- Sets the gap between a bolt cutter's edges by pushing a link away from the handle it is hinged to.
- Datum: centre of a spherical socket in the handle, 3 mm radius; distances run outward.
- The socket opens in a spot face 9 mm across, at -1 mm.
- The link's back lies from 3.5 to 10.5 mm and is tapped M7 × 1 right through.
- Adjustment: from half a turn out to one full turn in. The link tilts 2.7° meanwhile, and contact must stay full.
- Thrust: up to 14 kN in a cut.
- Turned with an ordinary spanner from outside, in the field.
- Wet and muddy.
- Needed: 40,000 a year.

A flat point would ride on its rim as soon as the link tilted. I give the screw a ball point of 3 mm radius that fills the socket through the whole 2.7° of tilt, so the 14 kN spreads over about 25 mm², or 560 N/mm².

The M7 thread has a stress area of 28.9 mm², which puts the core at about 480 N/mm². I use 23MnB4 hardened to class 10.9.

From under the head to the tip of the ball is 17 mm. That leaves the head 3.5 mm clear of the link, and still 2.5 mm after a full turn in. The last 1.5 mm under the head is plain, so it never reaches the tapped hole. The hexagon is 10 mm across flats and 4 mm high.

Head and ball point are formed by cold heading; the thread is rolled, and the screw is zinc plated.

The model, in FreeCAD:

```python
"""Set screw. The origin is under the head and +Z runs outward; the brief's datum, the ball's centre, is at z = -14."""

from math import cos, pi, sin, sqrt
import FreeCAD as App
import Part
from FreeCAD import Vector

BALL_R = 3
SET_D = 7
SET_L = 17
SET_HEAD = (10, 4)
POINT = 0.6
BALL_H = BALL_R - sqrt(BALL_R ** 2 - (SET_D / 2 - POINT) ** 2)


def cheese(flats, height):
    """The chamfered round from which a hexagon is trimmed."""
    blank = Part.makeCylinder(0.6 * flats, height)
    rims = [e for e in blank.Edges if isinstance(e.Curve, Part.Circle)]
    return blank.makeChamfer(0.11 * flats, rims)


def hexagon(flats, height):
    r = flats / sqrt(3)
    corners = [Vector(r * cos(i * pi / 3), r * sin(i * pi / 3), 0) for i in range(6)]
    outline = Part.makePolygon(corners + corners[:1])
    prism = Part.Face(outline).extrude(Vector(0, 0, height))
    return cheese(flats, height).common(prism)


# Shank with its chamfered end and ball point, revolved about Z
top = Vector(0, 0, 0)
tip = Vector(0, 0, -SET_L)
ball_edge = Vector(SET_D / 2 - POINT, 0, -(SET_L - BALL_H))
sides = Part.makePolygon([
    tip,
    top,
    Vector(SET_D / 2, 0, 0),
    Vector(SET_D / 2, 0, -(SET_L - BALL_H - POINT)),
    ball_edge,
])
ball = Part.Arc(
    ball_edge,
    Vector(BALL_R * sqrt(0.5), 0, -SET_L + BALL_R * (1 - sqrt(0.5))),
    tip,
).toShape()
profile = Part.Face(Part.Wire(sides.Edges + [ball]))
shank = profile.revolve(Vector(0, 0, 0), Vector(0, 0, 1), 360)

screw = hexagon(*SET_HEAD).fuse(shank)

result = screw
Part.show(result)
```
